Design the lower front of an indoor delivery robot's shell. It joins two flat side walls, whose outer faces are 360 mm apart and which end 20 mm behind the robot's front face. It stands on the base plate, 106 mm above the floor, and closes against the floor of a sensor slot whose top is at 208 mm. A depth sensor looks forward through a window, 80 x 30 mm on its outer face, centred 135 mm above the floor; the window has to lie flush. The part carries no payload, but meets feet, trolleys and door frames, so it should have no sharp upright corners. 200 a year.

The side walls stop 20 mm short of the front, so a 20 mm outside radius takes each corner round in one sweep and arrives in line with the wall. The nose is then a single strip, 102 mm high, with no seam on the corner that gets knocked; the joints lie where the flat sides begin.

I use 1.2 mm DC01. It is laser cut flat with the window opening, and 25 mm too long at each end, since rolls leave the last stretch of a sheet flat. Both ends are then rolled to the radius, which needs no press tool at 200 a year, and trimmed where the radius runs out, 20 mm behind the front face. The opening is 80.4 x 30.4 mm, 0.2 mm larger than the window on each side, so the pane can sit flush without being forced. It stays well inside the flat front, clear of the rolled ends. The strip is welded to the walls and the slot floor, ground and powder coated with them.

CAD program (CadQuery, mm):

```python
"""Nose."""

import math

import cadquery as cq

LENGTH = 540
WIDTH = 360
SKIN = 1.2  # shell sheet
FRONT = LENGTH / 2
SIDE = WIDTH / 2
BASE_TOP = 106
SLOT_FLOOR = 208
NOSE_R = 20
WINDOW_W = 80
WINDOW_H = 30
WINDOW_Z = 135

back = FRONT - NOSE_R
corner_y = SIDE - NOSE_R  # centre of the corner arcs
inner_r = NOSE_R - SKIN
outer_mid = NOSE_R * math.sqrt(0.5)
inner_mid = inner_r * math.sqrt(0.5)

window = (
    cq.Workplane("YZ", origin=(back, 0, WINDOW_Z))
    .rect(WINDOW_W + 2 * 0.2, WINDOW_H + 2 * 0.2)
    .extrude(NOSE_R)
)

nose = (
    cq.Workplane("XY", origin=(0, 0, BASE_TOP))
    .moveTo(back, -SIDE)
    .threePointArc((back + outer_mid, -corner_y - outer_mid), (FRONT, -corner_y))
    .lineTo(FRONT, corner_y)
    .threePointArc((back + outer_mid, corner_y + outer_mid), (back, SIDE))
    .lineTo(back, SIDE - SKIN)
    .threePointArc((back + inner_mid, corner_y + inner_mid), (FRONT - SKIN, corner_y))
    .lineTo(FRONT - SKIN, -corner_y)
    .threePointArc((back + inner_mid, -corner_y - inner_mid), (back, -SIDE + SKIN))
    .close()
    .extrude(SLOT_FLOOR - BASE_TOP)
    .cut(window)
)

result = nose
```
